The last cell of a three-cell pack ends on this piece, far from the circuit board. A thin insulated wire, 1 mm over its sleeve, carries the current back along the foot of the box's wall and is soldered here by hand.

Take the cell axis at the piece's back face as datum, y up, z toward the cell, in mm. The cell's spring stands on the piece: 5.0 outside, 4.0 inside, 0.5 wire, up to 6.5 N. It is fixed on beforehand. The body's slots are 9.2 apart at their ends, 0.6 wide, from y -4 to 4, open at the top, with lips that cover 0.8 of each side. Between the posts the space below is free down to the floor at y -8.4.

Current 20 mA, some damp. One per box, 200,000 a year.

The wire runs along the floor, so its solder point should be low and clear of the spring. A lug 3 mm wide hangs 3.6 mm below the plate, between the posts, and ends 0.8 mm above the floor. Its 1 mm hole takes the stripped end, which holds the wire while it is soldered.

The plate itself is 9 x 8 mm, stamped from 0.5 mm DC01 steel and nickel plated against damp. A 0.4 mm tooth on each side bites 0.3 mm into the plastic at the slot's end, so no other fixing is needed.

The spring goes over a collar drawn 1.2 mm out of the plate. The collar starts at 3.9 mm, to enter the 4.0 mm coil, and is then flared to 4.3 mm over the end turn. Collar, lug and plate lie in one strip with no bend.

The part in FreeCAD (millimetres):

```python
"""Minus contact."""

import FreeCAD as App
import Part
from FreeCAD import Vector

strip_t, plate_w, plate_h, plate_r = 0.5, 9, 8, 1
spring_d = 5
spring_wire = 0.5
collar_d, collar_h, flare_d, flare_h = 3.9, 1.2, 4.3, 0.5  # the spring slips over the collar, which is then swelled and flared over its end coil
tooth_w, tooth_h = 1, 0.4  # a barb on each edge of a plate bites 0.3 into the end of its slot
lug_w, lug_l, lug_hole_d = 3, 3.6, 1
lug_hole_y = -plate_h / 2 - lug_l + lug_w / 2

flared = True

# drawn collar for the spring
neck, rim = (spring_d / 2 - spring_wire, flare_d / 2) if flared else (collar_d / 2, collar_d / 2)
skin, top = strip_t / 2, strip_t + collar_h

teeth = Part.Face(Part.makePolygon([
    Vector(-plate_w / 2, -tooth_w / 2, 0),
    Vector(plate_w / 2, -tooth_w / 2, 0),
    Vector(plate_w / 2 + tooth_h, 0, 0),
    Vector(plate_w / 2, tooth_w / 2, 0),
    Vector(-plate_w / 2, tooth_w / 2, 0),
    Vector(-plate_w / 2 - tooth_h, 0, 0),
    Vector(-plate_w / 2, -tooth_w / 2, 0),
])).extrude(Vector(0, 0, strip_t))

collar = Part.Face(Part.makePolygon([
    Vector(neck - skin, 0, 0),
    Vector(neck, 0, 0),
    Vector(neck, 0, top - flare_h),
    Vector(rim, 0, top),
    Vector(rim - skin, 0, top),
    Vector(neck - skin, 0, top - flare_h),
    Vector(neck - skin, 0, 0),
])).revolve(Vector(0, 0, 0), Vector(0, 0, 1), 360)

plate = Part.makeBox(plate_w, plate_h, strip_t, Vector(-plate_w / 2, -plate_h / 2, 0))
corners = [e for e in plate.Edges if e.BoundBox.ZLength > strip_t / 2]
plate = plate.makeFillet(plate_r, corners)
plate = plate.fuse(teeth).cut(Part.makeCylinder(neck, strip_t)).fuse(collar)

# its lug takes the link wire
lug = Part.makeBox(lug_w, lug_l, strip_t, Vector(-lug_w / 2, -plate_h / 2 - lug_l, 0))
corners = [
    e for e in lug.Edges
    if e.BoundBox.ZLength > strip_t / 2 and e.CenterOfMass.y < -plate_h / 2 - lug_l / 2
]
lug = lug.makeFillet(plate_r, corners)
lug = lug.cut(Part.makeCylinder(lug_hole_d / 2, strip_t, Vector(0, lug_hole_y, 0)))

result = plate.fuse(lug).removeSplitter()
Part.show(result)
```
